The front panel closes one end of an aluminium amplifier case and admits its cooling air. Datum: x from the centre, z up from the case's underside, depth behind the panel's outer face. The opening is 256 ± 1 mm wide with its roof at z 40; within x ±45 the roof steps up, to z 49.5 at the centre and 52.5 at the sides. M3 threads in the roof, driven from below, lie at x ±83 and ±105, depth 23. A bottom plate, top at z 3.2, is screwed on from below at x −79 and 63, depth 7. At z 19 are 6 mm control heads (x −106, −87, 55, 71, 87), 5.6 mm square levers moving ±2 mm (x −70, −51, 103) and a 3.5 mm lens (x 119). An 86 × 36 mm mesh, pierced over 76 × 27 mm, goes behind it, centred at z 27.5. Dry boot, in view. 20,000 a year.

At 20,000 a year a progressive die pays, so the panel is 1 mm DC01 steel with folded flanges. It is painted after the mesh is welded on.

It is 253.6 mm wide, which leaves 1.2 mm a side for the case's tolerance. The middle rises into the raised roof with 0.6 mm of play. Slots 1.5 mm wide separate it from the top flange, so that the flange can bend while the middle stays flat.

The top flange is 7 mm deep. Beyond x ±76 it extends to 28 mm, to reach the roof threads with 3.4 mm holes. The lower flange has two 4.25 mm holes, +0.08/−0, for clinch nuts, since 1 mm of sheet would hold only two turns of M3. The nut's shank measures up to 4.22 mm, so a 4.2 mm hole would be up to 0.02 mm too small to take it.

Control holes of 8 mm leave 1 mm round the heads. Lever windows are 11.2 × 7 mm, 0.8 mm clear at each end of travel. The 78 × 28 mm air window exposes all the piercing and leaves a 4 mm rim of mesh for the welds.

CAD program (CadQuery, mm):

```python
"""Front panel."""

import math
import cadquery as cq

HEIGHT = 60
WALL_X, ROOF_Z = 128, 40  # the room inside
CROWN_X, CROWN_R = 68, 320  # one arc runs over the fins and the shoulder
BAND_X, BAND_Z, BAND_T, POCKET_X = 52, 55.5, 6, 45  # dished centre band, and the pocket under it
GROOVES = 7
GROOVE_W = 7
FIN_PITCH = 11
M3_CLEAR = 3.4
FIN_X = [BAND_X + (GROOVE_W + FIN_PITCH) / 2 + i * FIN_PITCH for i in range(GROOVES - 1)]
MIDDLE = FIN_X[2]
OUTER = FIN_X[4]
SHEET = 1
NUT_HOLE = 4.25  # +0.08/-0, for a clinch nut M3
PANEL_Z = 3.2
PANEL_PLAY = 0.6
SIDE_PLAY = 1.2
PANEL_X, HUMP_X = WALL_X - SIDE_PLAY, POCKET_X - PANEL_PLAY
RELIEF_W, RELIEF_Z = 1.5, 37.5  # bend reliefs beside the raised middle
LOW_FLANGE, TOP_FLANGE, TOP_TAB, TOP_TAB_X = 12, 7, 28, 76
PANEL_SCREWS = [(s * x, 23) for s in (-1, 1) for x in (MIDDLE, OUTER)]  # x, and depth behind the face
PLATE_SCREWS = [(-79, 7), (63, 7)]  # x, and depth behind the face
CONTROL_Z, POT_HOLE = 19, 8
POT_X = [-106, -87, 55, 71, 87]
SWITCH_X = [-70, -51, 103]
SWITCH_WINDOW = (11.2, 7)
LAMP_X = 119
LENS_HOLE = 3.8
WINDOW_W, WINDOW_H, WINDOW_Z, WINDOW_R = 78, 28, 27.5, 3
FRONT_HOLES = [(x, CONTROL_Z, POT_HOLE) for x in POT_X] + [(LAMP_X, CONTROL_Z, LENS_HOLE)]
FRONT_WINDOWS = [(x, CONTROL_Z, *SWITCH_WINDOW, 0.5) for x in SWITCH_X] + [(0, WINDOW_Z, WINDOW_W, WINDOW_H, WINDOW_R)]
BAND_RISE = HEIGHT - CROWN_R + math.sqrt(CROWN_R**2 - (CROWN_X - BAND_X) ** 2) - BAND_Z
DISH_R = (BAND_X**2 + BAND_RISE**2) / (2 * BAND_RISE)

# The section of a bent steel sheet: low flange, face and top tab
bend = 2 * SHEET  # outer bend radius
panel = (
    cq.Workplane("YZ")
    .moveTo(LOW_FLANGE, PANEL_Z)
    .lineTo(bend, PANEL_Z)
    .tangentArcPoint((0, PANEL_Z + bend), relative=False)
    .lineTo(0, ROOF_Z - bend)
    .tangentArcPoint((bend, ROOF_Z), relative=False)
    .lineTo(TOP_TAB, ROOF_Z)
    .lineTo(TOP_TAB, ROOF_Z - SHEET)
    .lineTo(bend, ROOF_Z - SHEET)
    .tangentArcPoint((SHEET, ROOF_Z - bend), relative=False)
    .lineTo(SHEET, PANEL_Z + bend)
    .tangentArcPoint((bend, PANEL_Z + SHEET), relative=False)
    .lineTo(LOW_FLANGE, PANEL_Z + SHEET)
    .close()
    .extrude(PANEL_X, both=True)
)

top = cq.Workplane("XY", origin=(0, 0, RELIEF_Z))
panel = (
    panel
    .cut(top.rect(2 * (HUMP_X + RELIEF_W), 2 * TOP_TAB).extrude(ROOF_Z))
    .cut(top.moveTo(0, TOP_FLANGE + TOP_TAB / 2).rect(2 * TOP_TAB_X, TOP_TAB).extrude(ROOF_Z))
    .cut(top.pushPoints(PANEL_SCREWS).circle(M3_CLEAR / 2).extrude(ROOF_Z))
)

# raised middle that follows the band
hump_r = DISH_R + BAND_T + PANEL_PLAY
hump_end = BAND_Z + DISH_R - math.sqrt(hump_r**2 - HUMP_X**2)
hump = (
    cq.Workplane("XZ")
    .moveTo(-HUMP_X, RELIEF_Z)
    .lineTo(HUMP_X, RELIEF_Z)
    .lineTo(HUMP_X, hump_end)
    .threePointArc((0, BAND_Z - BAND_T - PANEL_PLAY), (-HUMP_X, hump_end))
    .close()
    .extrude(-SHEET)
)
panel = panel.union(hump)

for x, z, d in FRONT_HOLES:
    panel = panel.cut(cq.Workplane("XZ", origin=(x, SHEET, z)).circle(d / 2).extrude(2 * SHEET))
for x, z, w, h, r in FRONT_WINDOWS:
    window = cq.Workplane("XZ", origin=(x, SHEET, z)).rect(w, h).extrude(2 * SHEET).edges("|Y").fillet(r)
    panel = panel.cut(window)

panel = panel.cut(
    cq.Workplane("XY", origin=(0, 0, PANEL_Z)).pushPoints(PLATE_SCREWS).circle(NUT_HOLE / 2).extrude(SHEET)
)

result = panel
```
